The nose of a warehouse robot is a curved skin of 1.5 mm steel, 1000 mm in outer radius, held only near its upper edge, so a kick on its lower edge would bend it inward. This part passes such a knock, taken as 200 N, into two upright hexagon posts, 8 mm across flats. They stand 60 mm either side of the centre line, 40 mm behind the skin's foremost point, with a flat facing forward. The part sits 3 mm above the skin's lower edge; sensors begin 32 mm above that edge. The nose must still lift off forwards. 200 are wanted a year.

A knock comes from ahead, so the stay only has to push on the posts and need not be fastened to them. It is a flat plate in the skin's curve, laser-cut from 3 mm DC01, welded into the nose and coated with it.

Its straight rear edge stops 0.5 mm ahead of the posts' front flats. In normal use nothing touches, and the nose comes off forwards without a screw to undo here. A 200 N kick in the middle closes the gap and puts 100 N on each post, or about 7 MPa where the 3 mm edge meets the post's 4.6 mm wide flat.

The plate is 180 mm wide, so it runs 30 mm past each post's axis. In front, two 14 mm tabs at 50 mm from the centre line meet the skin and take the welds; the rest of the edge stands 2 mm back.

CAD program (FreeCAD, mm):

```python
"""Nose stay. Takes a knock on the nose's lower edge into the two inner standoffs.

Forward is -y, and the skin's foremost point lies at y = -425. z = 0 is the plate's underside, 3 mm above the skin's lower edge.
"""

import FreeCAD as App
import Part
from FreeCAD import Vector

LENGTH = 850
SKIN = 1.5
SEAM = 0.5
FRONT_R = 1000
RIB_TABS = (-245, -150, -50, 50, 150, 245)
STAY_HALF = 90
NOSE_POST_Y = -385
BUMPER_RIB_T = 3


def cover_rib(inner_y, thickness, half):
    """A former inside a curved cover: the body's outline beyond an inner edge. It is stitch welded at its tabs."""
    front_y = -LENGTH / 2

    def strip(x, width, inset):
        """A strip from the inner edge to the front's curve, inset from the skin's outside."""
        box = Part.makeBox(width, inner_y - front_y, thickness, Vector(x - width / 2, front_y, 0))
        front = Part.makeCylinder(FRONT_R - inset, thickness, Vector(0, front_y + FRONT_R, 0))
        return box.common(front)

    tabs = [strip(x, 14, SKIN) for x in RIB_TABS if abs(x) < half]
    return strip(0, 2 * half, SKIN + 2).multiFuse(tabs).removeSplitter()


result = cover_rib(NOSE_POST_Y - 4 - SEAM, BUMPER_RIB_T, STAY_HALF)
Part.show(result)
```
